This housing joins a small strain wave gear to the bearings of a robot's forearm. Datum: the gear ring's front face.

The ring is 40 mm across with a 31 mm spigot 2 mm high. Eight M2.5 screws on 35 mm come through it from behind and must clamp it, and a 2.5 mm dowel sits on that circle. The link round the ring is flush with its face. A 30 mm disc turns inside, up to 19 mm out.

Two bearings, 37 mm outside and 7 mm wide each, start 20 mm out. A retaining ring follows, with four M2.5 screws on 44 mm. An M4 x 0.5 sensor looks radially at the disc, 16 mm out, on the dowel's side. Opposite it, a 3 mm stop pin stands at a 22 mm radius and points outward, through a close hole in the retaining ring, which steadies it.

Loads: 6 N m bending, 8 N m peak torque. Keep within 56 mm diameter. One a year.

What matters here is that gear and bearings run true to each other, so I turn the part from 6061 and bore the 31 mm gear pilot and the 37 mm bearing seat in one chucking. The pilot bore also leaves 0.5 mm round the turning disc.

The housing is 52 mm across and 35 mm long and ends 1 mm past the bearing stack, so a lip on the retaining ring can reach in and press the outer rings. At the gear end only a 39.4 mm land touches the ring. The rest stands 0.3 mm back from the link, so the eight screws really clamp the gear.

Those screws lie close in: their threads leave 0.75 mm to the bore, the thinnest place in the part. The sensor's hole goes through one wall. The stop pin is pressed 5 mm deep, and at 8 N m it sees 8 / 0.022 = 360 N. The part is anodised.

CAD program (build123d, mm):

```python
"""Twist housing."""

from math import cos, radians, sin
from types import SimpleNamespace
from build123d import *

BARREL = 80
TUBE_D = 46
TWIST_STOP_R = 22
WRIST_STOP_D = 3
LARGE = SimpleNamespace(  # strain wave size 20
    od=BARREL, length=46, seat=31, bearing=(45, 58, 7), retainer=4, retainer_pcd=68, retainer_m=3,
    spline_d=70, spline_w=7.5, pilot_d=54, pilot_h=3, spline_pcd=62, spline_n=12, spline_m=3, spline_sink=0, spline_l=25,
    cup_d=51, cup_top=21, hub_d=32, hub_from=19, hub_to=24, hub_bore=16, hub_pcd=24, hub_n=8, hub_m=5, hub_l=20,
    face=57, flange_d=78, flange_t=6, out_pcd=58, out_m=5, out_l=12, out_floor=6.5, out_pilot=30, dowel=4,
    wall=18, relief=10, motor_d=52, motor_pilot=22, motor_pcd=36, motor_m=3, motor_sink=3.5, motor_l=10,
    shaft=8, tail=6, wave_d=21, wave_top=9, wave_screw=(4, 6), encoder=(32, 12, 26), cam_root=17, cam_home=20.5,
    clock=3, clock_l=16, clock_in=5, cam_dowel=(17, 90, 10), brake=(46, 16, 39), brake_disc=(32, 2, 7), brake_m=3, brake_l=20, brake_sink=0,
    motor_socket=30, brake_socket=0)
SMALL = SimpleNamespace(  # strain wave size 11
    od=52, length=35, seat=20, bearing=(25, 37, 7), retainer=4, retainer_pcd=44, retainer_m=2.5,
    spline_d=40, spline_w=5, pilot_d=31, pilot_h=2, spline_pcd=35, spline_n=8, spline_m=2.5, spline_sink=2.8, spline_l=16,
    cup_d=28, cup_top=12, hub_d=18, hub_from=11, hub_to=14, hub_bore=6, hub_pcd=12, hub_n=6, hub_m=3, hub_l=14,
    face=45, flange_d=TUBE_D, flange_t=5, out_pcd=34, out_m=3, out_l=10, out_floor=5.5, out_pilot=16, dowel=3,
    wall=13, relief=6.5, motor_d=26, motor_pilot=12, motor_pcd=19, motor_m=2, motor_sink=2.2, motor_l=8,
    shaft=4, tail=3, wave_d=12, wave_top=7, wave_screw=(3, 4), encoder=(22, 9, 17), cam_root=10, cam_home=15,
    clock=2.5, clock_l=12, clock_in=4, cam_dowel=(9.5, 120, 8), brake=(26, 10, 21), brake_disc=(14, 1, 4), brake_m=2, brake_l=12, brake_sink=2.2,
    motor_socket=90, brake_socket=90)
STOP_PIN_D = 10
STOP_PIN_Z = 25
STOP_FLAT, STOP_HEAD_D, STOP_HEAD, STOP_SCREW = 39, 22, 2, 8
NIP = 0.3  # retainer and link stand off the housing, so that their screws clamp the outer rings and the circular spline
THREAD = {2: (0.4, 2.4, 4.2), 2.5: (0.45, 2.9, 5), 3: (0.5, 3.4, 6), 4: (0.7, 4.5, 8), 5: (0.8, 5.5, 9.5), 6: (1, 6.6, 11), 8: (1.25, 9, 15)}
UP = (0, 0, 1)
DOWN = (0, 0, -1)
REAR = (1, 0, 0)
FAR = (0, 1, 0)
BELOW = (Align.CENTER, Align.CENTER, Align.MAX)
CUT = Mode.SUBTRACT


def spot(x, y, z, way=UP, along=None):
    """A place on a face; its z axis points out of the material."""
    return Plane((x, y, z), x_dir=along or (FAR if abs(way[0]) > 0.9 else Vector(REAR) - Vector(way) * way[0]), z_dir=way).location


def circle(pcd, count, z, way=UP, start=0):
    turns = [radians(start + 360 * k / count) for k in range(count)]
    return [spot(pcd / 2 * cos(a), pcd / 2 * sin(a), z, way) for a in turns]


def radial(d, z, *angles):
    return [Rot(0, 0, a) * spot(d / 2, 0, z, REAR) for a in angles]


def lifted(spots, by):
    return [s * Pos(0, 0, by) for s in spots]


def within(frame, spots):
    return [frame * s for s in spots]


def drill(spots, d, depth):
    with Locations(*spots):
        Cylinder(d / 2, depth, align=BELOW, mode=CUT)


def tap(spots, m, depth):
    """Blind tapped holes; the core goes three pitches deeper."""
    drill(spots, m, depth)
    drill(spots, round(m - THREAD[m][0] + 0.01, 1), depth + 3 * THREAD[m][0])


def ream(spots, d, depth):
    """Blind reamed holes over their pilots."""
    drill(spots, d, depth)
    drill(spots, round(d - 0.2, 1), depth + 1)


def block(x0, x1, y0, y1, z0, z1, mode=Mode.ADD):
    with Locations(((x0 + x1) / 2, (y0 + y1) / 2, (z0 + z1) / 2)):
        Box(abs(x1 - x0), abs(y1 - y0), abs(z1 - z0), mode=mode)


def turned(*corners, mode=Mode.ADD):
    """A section of (diameter, z) corners, revolved about z; a corner's third number is its chamfer."""
    points, section = [Vector(c[0] / 2, c[1]) for c in corners], []
    for k, (c, p) in enumerate(zip(corners, points)):
        beside = (points[k - 1], points[(k + 1) % len(points)])
        section += [p + (q - p).normalized() * c[2] for q in beside] if len(c) > 2 else [p]
    with BuildSketch(mode=Mode.PRIVATE) as outline:
        Polygon(*section, align=None)
    revolve(Plane.XZ * outline.sketch_local, Axis.Z, mode=mode)


SIDES = (-1, 1)
STOP_SEAT = spot(STOP_FLAT, 0, STOP_PIN_Z, REAR)
STOP_SCREWS = [spot(0, s * STOP_SCREW, STOP_HEAD) for s in SIDES]


def spline_holes(j, z, way=DOWN):
    return circle(j.spline_pcd, j.spline_n, z, way, 180 / j.spline_n)


def retainer_holes(j, z):
    return circle(j.retainer_pcd, 4, z, UP, 45)


def cam_z(j):
    """Where the home switch faces the cam's track; on the large joints it looks through the stop pin."""
    return STOP_PIN_Z if j is LARGE else (j.hub_to + j.seat - 2) / 2


def spline_dowel(j, z, way=DOWN):
    """Clocks the housing and the circular spline on their link."""
    return circle(j.spline_pcd, 1, z, way)


j = SMALL

outer, land = j.bearing[1], j.spline_d - 0.6
with BuildPart() as part:
    turned((j.pilot_d, 0, 0.3), (land, 0), (land, NIP), (j.od, NIP, 0.5), (j.od, j.length, 0.5), (outer, j.length, 0.5), (outer, j.seat), (j.pilot_d, j.seat))
    tap(spline_holes(j, 0), j.spline_m, j.spline_l - j.wall + j.spline_sink + 1)
    ream(spline_dowel(j, 0), j.clock - 0.02, j.clock_in)
    tap(retainer_holes(j, j.length), j.retainer_m, 7)
    if j is LARGE:
        block(STOP_FLAT, j.od, -j.od, j.od, STOP_PIN_Z - STOP_HEAD_D / 2 - 1, STOP_PIN_Z + STOP_HEAD_D / 2 + 1, CUT)
        drill([STOP_SEAT], STOP_PIN_D, STOP_FLAT)
        tap(within(STOP_SEAT, lifted(STOP_SCREWS, -STOP_HEAD)), 3, 5)
    else:
        drill(radial(j.od, cam_z(j), 0), 4, j.od / 2)  # M4 x 0.5 for the home switch
        ream([spot(-TWIST_STOP_R, 0, j.length)], WRIST_STOP_D - 0.02, 5)

result = part.part
```
